- Upright of the handle by which a worker steers a hanging gripper.
- Datum: centre line of a level arm, 50 mm square tube, that holds this part from one side.
- Two grab loops of 28 mm tube join it, one left and one right. Each has its ends centred 302 mm above and 438 mm below the datum.
- A load indicator, 70 mm wide from left to right and 50 mm deep, stands on top; both ends get closed by plates.
- Brackets for control levers join it 83 mm below the datum, and one for a stop button 180 mm above.
- Load: 250 N from the worker's hands, and a 1 kN knock at the lower end.
- It rides at the far end of a balanced arm, so keep it light.
- 30 a year.

Loops, brackets, arm and end plates all meet this piece on flat faces, so a square tube saves coping any of them. I take 50 × 50 × 3 mm in S235, the same width as the arm and the same depth as the indicator. It is simply sawn to length.

The length follows from the loops. Their tubes are 28 mm across, so the column runs 15 mm past each end's centre: 317 mm up and 453 mm down, 770 mm in all. The whole of each loop end then lands on the wall. The face is flat over 38 mm between its corners, wide enough for the 28 mm tube and its weld.

The knock at the lower end governs. 1,000 N × 453 mm over a section modulus of about 8,000 mm³ gives 57 MPa. The worker's 250 N gives about 14 MPa. A steel of higher strength would bring nothing here.

The part in OpenSCAD (millimetres):

```openscad
// Handle column, along x from its lower end, which lies 453 mm below the datum; x points up.
//
// HANDLE_LOW and HANDLE_HIGH count from the gripper's levelling pin, 430 mm above the datum.

$fn = 96;

handle_deep = 50;
handle_wide = 50;
handle_wall = 3;
handle_corner = 6;
handle_low = -883;
handle_high = -113;

eps = 1;

module rounded_rectangle(deep, wide, corner) {
    offset(r = corner)
        square([deep - 2 * corner, wide - 2 * corner], center = true);
}

// A box tube along x, its depth along y.
module box_tube(deep, wide, wall, corner, length) {
    rotate([90, 0, 90])
        difference() {
            linear_extrude(height = length)
                rounded_rectangle(deep, wide, corner);
            translate([0, 0, -eps])
                linear_extrude(height = length + 2 * eps)
                    rounded_rectangle(deep - 2 * wall, wide - 2 * wall, corner - wall);
        }
}

module handle_column() {
    box_tube(handle_deep, handle_wide, handle_wall, handle_corner, handle_high - handle_low);
}

handle_column();
```
